- Encloses the drives on a robot's outer arm; 200 V wiring inside.
- Datum: elbow axis on the arm's rim, x toward the tool shaft at x = 175.
- Rim: rounded ends of radius 50.7 about both axes, sides bowed to y = ±62.6; land about 6 wide.
- Four M4 threads in the rim: (1, ±45) and (187, ±42), reached from above.
- Inside: a motor, 40 × 40, at (51.6, −25.1) up to z = 99; a brake, Ø46, at (65.9, 27.2) up to z = 94.
- The tool shaft carries a Ø32 collar, Ø35 at its screw, up to z = 280.
- A steel panel at z = 131.5 supports this part: M4 at x = 40, 56 and 72, y = ±30. Its connectors fill y = ±25 up to x = 74, with a Ø45 fitting on the elbow axis. A Ø35 conduit full of lines runs from the fitting to the robot's base. The screws at x = 72 also hold a valve's steel bracket on this part, up to x = 92 and y = ±34.
- Must lift straight off. 1,200 a year.

A large, light shell with mains-voltage wiring under it, 1,200 times a year, justifies a mould. I use PC-ABS of class V0, so that it doesn't feed a fire, with walls of 2.5.

- The walls lean in all the way up, and every opening faces up or down. The shell leaves the mould without slides and, once the valve's bracket and hoses are off, lifts straight up clear of the drives. It doesn't come off the robot by that alone: the conduit runs through its closed opening, so to take the shell away, the conduit and its lines must first be freed from the base. That misses the brief. Before the mould is cut, the opening must run on as a slot, 40 wide, through the rear wall and down to the rim, so that the Ø35 conduit slips out to the rear as the shell rises. A screwed-on plate of the same V0 plastic must close the slot, to keep the wiring enclosed. The model still has the closed opening, without the slot or its plate.
- The deck stands at z = 146. Only round the tool shaft does a tower rise, to z = 259, with a Ø39 mouth that clears the Ø32 collar by 3.5 and its screw by 2.
- The deck is sunk to z = 134 over the panel, so its floor rests on the steel and is clamped there. The opening leaves the connectors on the panel.
- Four half-round grooves in the outside lead a driver down to the rim screws. They widen upward for draft, and the pads at their feet are 3 thick.
- Inside corners are rounded, to keep cracks from starting. Along the four grooves the walls would otherwise meet sharp inside, at about 90° below the deck, so they have a radius of 1 there. The front grooves run on up the tower, with a radius of 1.25, so that the core is no wider above the deck than below it. Only from z = 214 up do their corners stay plain: they open from about 145° to flat, and run out near z = 235. Where the radius ends, the core has a step of 0.06, to be polished off.

CAD program (build123d, mm):

```python
"""Cover. Here z counts from the arm's underside, so the rim lies at z = 36."""

import functools
import math
from build123d import *

def polar(radius, angle, centre=(0, 0)):
    return centre[0] + radius * math.cos(math.radians(angle)), centre[1] + radius * math.sin(math.radians(angle))


def ring(pcd, angles, centre=(0, 0)):
    return [polar(pcd / 2, angle, centre) for angle in angles]


def paired(*spots):
    return [(x, side * y) for x, y in spots for side in (-1, 1)]


OUTER_LINK = 175
QUILL_AXIS = (OUTER_LINK, 0)
CLEAR = {3: 3.4, 4: 4.5, 5: 5.5, 6: 6.6, 8: 9}
DRAFT = 2
FRAME_H = 36
REAR_COVER_SCREW, FRONT_COVER_ANGLE, FRONT_COVER_R = (1, 45), 74, 44
COVER_SCREWS = paired(REAR_COVER_SCREW, polar(FRONT_COVER_R, FRONT_COVER_ANGLE, QUILL_AXIS))
COVER_WALL, DECK_Z, TOWER_Z, TOWER_SIDE_R, TOWER_MOUTH = 2.5, 182, 295, 120, 39
WALL_ROWS = [(FRAME_H, 48.5, 48.5, 400), (106, 46.3, 45, 400), (176, 44, 40.4, 400)]
SHOULDER_ROWS = [WALL_ROWS[-1], (180, 42.7, 40.1, 420), (DECK_Z, 39.5, 39.8, 470)]
TOWER_ROWS = [(DECK_Z, 155, 32, 39.8), (238, 158, 28.5, 35), (TOWER_Z - 2, 161, 24.5, 29.5)]
TOWER_EDGE = 2
REAR_FACET = [(-44.5, 160), (-20, DECK_Z)]
COVER_PAD = 3
COVER_FILLET, GROOVE_FILLET, GROOVE_ROOT = COVER_WALL / 2, 1, 0.6  # where walls meet; inside, along the grooves; round the screws' washers
GROOVE_R = 5.2  # at the screw; the grooves widen and lean in on their way up
FRONT_GROOVE_TOP, REAR_GROOVE_TOP = (8.5, 8), (7, 1.6)  # radius, and how far the floor has moved in
GROOVE_FADE_Z = 250  # above this the front grooves' inside corners are nearly flat, and stay plain
RECESS_Z, RECESS_REAR_R, RECESS_W, RECESS_X = 170, 27, 71, (38, 96)
OPENING_W, OPENING_X = 50, 74
PANEL_SCREWS = paired((40, 30), (56, 30), (72, 30))  # the last pair holds the valve's bracket too
PANEL_Z = RECESS_Z - COVER_WALL
UP = (Align.CENTER, Align.CENTER, Align.MIN)


def rounds(spots, d, start, end, mode=Mode.ADD):
    with Locations(*[(x, y, min(start, end)) for x, y in spots]):
        Cylinder(d / 2, abs(end - start), align=UP, mode=mode)


def oval(z, x1, r1, x2, r2, side):
    """Two end circles joined by two side arcs, at height z."""
    along = ((side - r1) ** 2 - (side - r2) ** 2 + (x2 - x1) ** 2) / (2 * (x2 - x1))
    centre = Vector(x1 + along, -math.sqrt((side - r1) ** 2 - along**2))
    rear, front = (centre + (Vector(x, 0) - centre).normalized() * side for x in (x1, x2))
    waist = centre + (rear + front - centre * 2).normalized() * side
    below = lambda point: (point.X, -point.Y)
    with BuildSketch(Plane.XY.offset(z)) as plan:
        with BuildLine():
            ThreePointArc(front, waist, rear)
            ThreePointArc(rear, (x1 - r1, 0), below(rear))
            ThreePointArc(below(rear), below(waist), below(front))
            ThreePointArc(below(front), (x2 + r2, 0), front)
        make_face()
    return plan.sketch


def groove(spot, angle, top_z, top, grown):
    """The way of a driver down to a cover screw: a half round, open toward angle."""
    sections = []
    for z, radius, moved in ((FRAME_H + COVER_PAD - 2 * grown, GROOVE_R, 0), (top_z + 1, *top)):
        with BuildSketch(Plane.XY.offset(z)) as section:
            with Locations(Location((*spot, 0), (0, 0, angle))):
                with Locations((12 - GROOVE_R - moved, 0)):
                    SlotOverall(24 + 2 * grown, 2 * (radius + grown))
        sections.append(section.sketch)
    with BuildPart() as way:
        loft(sections, ruled=True)
        if not grown:
            fillet(way.edges().group_by(Axis.Z)[0], GROOVE_ROOT)
        mirror(about=Plane.XZ)
    return way.part


@functools.cache
def cover_body(wall=0):
    """The cover as a solid, or with wall the room inside it."""
    deck = DECK_Z - wall
    lower = lambda rows, drops: [oval(z - drop, 0, rear - wall, OUTER_LINK, nose - wall, side - wall) for (z, rear, nose, side), drop in zip(rows, drops)]
    tower = [oval(z - wall, x, rear - wall, OUTER_LINK, nose - wall, TOWER_SIDE_R) for z, x, rear, nose in TOWER_ROWS]
    z, x, rear, nose = TOWER_ROWS[0]  # outside, the tower's foot flares into the deck; the flare runs out toward the nose
    lean = (nose - TOWER_ROWS[1][3]) / (TOWER_ROWS[1][0] - z)
    arc = ring(2 * COVER_FILLET, range(270, 179, -30), (COVER_FILLET, COVER_FILLET))
    flare = [] if wall else [oval(z + up, x, rear + out, OUTER_LINK, nose - lean * up, TOWER_SIDE_R) for out, up in arc]
    z, x, rear, nose = TOWER_ROWS[-1]
    crown = oval(TOWER_Z - wall, x, rear - wall - TOWER_EDGE, OUTER_LINK, nose - wall - TOWER_EDGE, TOWER_SIDE_R)
    front = groove(COVER_SCREWS[3], FRONT_COVER_ANGLE, TOWER_Z, FRONT_GROOVE_TOP, wall)
    (x0, z0), (x1, z1) = REAR_FACET
    with BuildPart() as upper:
        if flare:
            loft(flare)
        loft([*(flare[-1:] or tower[:1]), *tower[1:]])
        loft([tower[-1], crown], ruled=True)
        if wall:
            fillet(upper.edges().filter_by_position(Axis.Z, TOWER_Z - wall - TOWER_EDGE - 0.1, TOWER_Z).filter_by(lambda e: e.bounding_box().size.Z < 0.1), COVER_FILLET)
            fade = Plane.XY.offset(GROOVE_FADE_Z)
            tip = split(bisect_by=fade, mode=Mode.PRIVATE) - front
            split(bisect_by=fade, keep=Keep.BOTTOM)
        add(front, mode=Mode.SUBTRACT)
        if wall:  # a larger radius than below the deck, so that the core draws
            fillet([e for e in upper.edges(Select.NEW) if e.bounding_box().size.Z > 1], COVER_FILLET)
            add(tip)
    with BuildPart() as body:
        loft(lower(WALL_ROWS, (0, 0, wall / 2)))
        loft(lower(SHOULDER_ROWS, (wall / 2, 0.8 * wall, wall)))
        add(groove(REAR_COVER_SCREW, 90, DECK_Z, REAR_GROOVE_TOP, wall), mode=Mode.SUBTRACT)
        if wall:
            fillet([e for e in body.edges(Select.NEW) if e.center().Z > FRAME_H + 1], GROOVE_FILLET)
        add(front, mode=Mode.SUBTRACT)
        if wall:  # not along the deck, where the tower goes on
            fillet([e for e in body.edges(Select.NEW) if FRAME_H + 1 < e.center().Z < deck - 1], GROOVE_FILLET)
        facet = Plane((x0, 0, z0), z_dir=(z0 - z1, 0, x1 - x0)).offset(-wall)
        split(bisect_by=facet, keep=Keep.BOTTOM)
        with BuildSketch(Plane.XY.offset(RECESS_Z - wall)) as recess:
            rear, half, (wide, end) = RECESS_REAR_R + wall, RECESS_W / 2 + wall, RECESS_X
            with BuildLine():
                tip = CenterArc((0, 0), rear, 103, 154)
                Polyline(tip @ 1, (wide - 3, -half), (end + wall, -half), (end + wall, half), (wide - 3, half), tip @ 0)
            make_face()
            fillet(recess.vertices().group_by(Axis.X)[-1], 3 + wall)
        well = extrude(amount=deck - RECESS_Z + wall + 1, taper=-DRAFT, mode=Mode.PRIVATE).solid()
        add(well.fillet(1 + wall, well.edges().group_by(Axis.Z)[0]), mode=Mode.SUBTRACT)
        if wall:  # round the facet, and where the deck meets the recess's wall
            fillet(body.faces().filter_by(facet).edges() + body.edges(Select.NEW).group_by(Axis.Z)[-1], COVER_FILLET)
        add(upper.part)
    return body.part


def cover_openings():
    with BuildPart() as openings:
        rounds([QUILL_AXIS], TOWER_MOUTH, TOWER_Z - COVER_WALL, TOWER_Z)
        rounds(COVER_SCREWS, CLEAR[4], FRAME_H, FRAME_H + COVER_PAD)
        rounds(PANEL_SCREWS, CLEAR[4], PANEL_Z, RECESS_Z)
        rounds([(0, 0)], OPENING_W, PANEL_Z, RECESS_Z)
        with Locations((0, 0, PANEL_Z)):
            Box(OPENING_X, OPENING_W, COVER_WALL, align=(Align.MIN, Align.CENTER, Align.MIN))
    return openings.part


with BuildPart() as cover:
    add(cover_body())
    add(cover_body(COVER_WALL), mode=Mode.SUBTRACT)
    add(cover_openings(), mode=Mode.SUBTRACT)

result = cover.part
```
